This part closes the back of a hollow handle post on a spraying robot. Switches and wiring behind it must be reachable for service and protected to IP54. It also carries a small touch screen.

Datum: the middle of the post's foot; heights go up from there.

- Post frame: 134 mm wide, 597 mm high, its rim 22 mm wide all round.
- Threads in the rim: ten M5, 56 mm either side of the middle, at heights 11, 154.75, 298.5, 442.25 and 586 mm.
- Gasket: 2 mm rubber, squeezed to 1.7 mm.
- Screen bracket: steel, its foot 80 mm wide, against the outside between about 483 and 533 mm. The screen weighs 0.67 kg.
- Screen cable: leaves through an M16 gland in the middle, at 330 mm.

The yearly need is 100.

A gasket seals only where it is pressed, so stiffness between the screws matters more than strength. The screws are 144 mm apart along the sides. I take 3 mm sheet, which is 3.4 times as stiff as 2 mm.

It is a flat S235 plate, cut by laser. Steel lets the screen's bracket be welded on, and the two are coated together, so the screen comes away with the cover. A separate bolted bracket would mean more holes to seal.

The plate measures 132 × 595 mm, 1 mm inside the frame all round, with 4 mm corners. The ten screw holes are 5.5 mm, the usual clearance for M5. One 16.3 mm hole takes the gland, and sits below the bracket's foot.

The model, in FreeCAD:

```python
"""Post cover, drawn lying flat: y is the height above the post's foot, and z = 0 is the face on the gasket."""

import FreeCAD as App
import Part
from FreeCAD import Vector

DECK_Z = 320
POST_X = 70
POST_T = 3
LIP_Z = 917
POST_H = LIP_Z - DECK_Z
POST_RIM = 22
COVER_ROWS = 5
COVER_T = 3
COVER_SCREWS = [(side * (POST_X - POST_T - POST_RIM / 2), POST_RIM / 2 + k * (POST_H - POST_RIM) / (COVER_ROWS - 1)) for k in range(COVER_ROWS) for side in (-1, 1)]
SCREEN_GLAND_Z = 650
CLEAR = {3: 3.4, 4: 4.5, 5: 5.5, 6: 6.6, 8: 9, 10: 11, 14: 15}


def rounded(half, ys, radius, thick):
    plate = Part.makeBox(2 * half, ys[1] - ys[0], thick, Vector(-half, ys[0], 0))
    corners = [e for e in plate.Edges if e.BoundBox.ZLength > thick / 2]
    return plate.makeFillet(radius, corners)


def pierce(shape, d, places, reach=30):
    """Round holes through what lies within reach of the plane."""
    holes = [Part.makeCylinder(d / 2, 2 * reach, Vector(x, y, -reach)) for x, y in places]
    return shape.cut(holes)


def post_back(margin, thick, hole):
    half = POST_X - POST_T
    back = rounded(half - margin, (margin, POST_H - margin), 1 + 3 * margin, thick)
    return pierce(back, hole, COVER_SCREWS)


cover = post_back(1, COVER_T, CLEAR[5])
cover = pierce(cover, 16.3, [(0, SCREEN_GLAND_Z - DECK_Z)])

result = cover
Part.show(result)
```
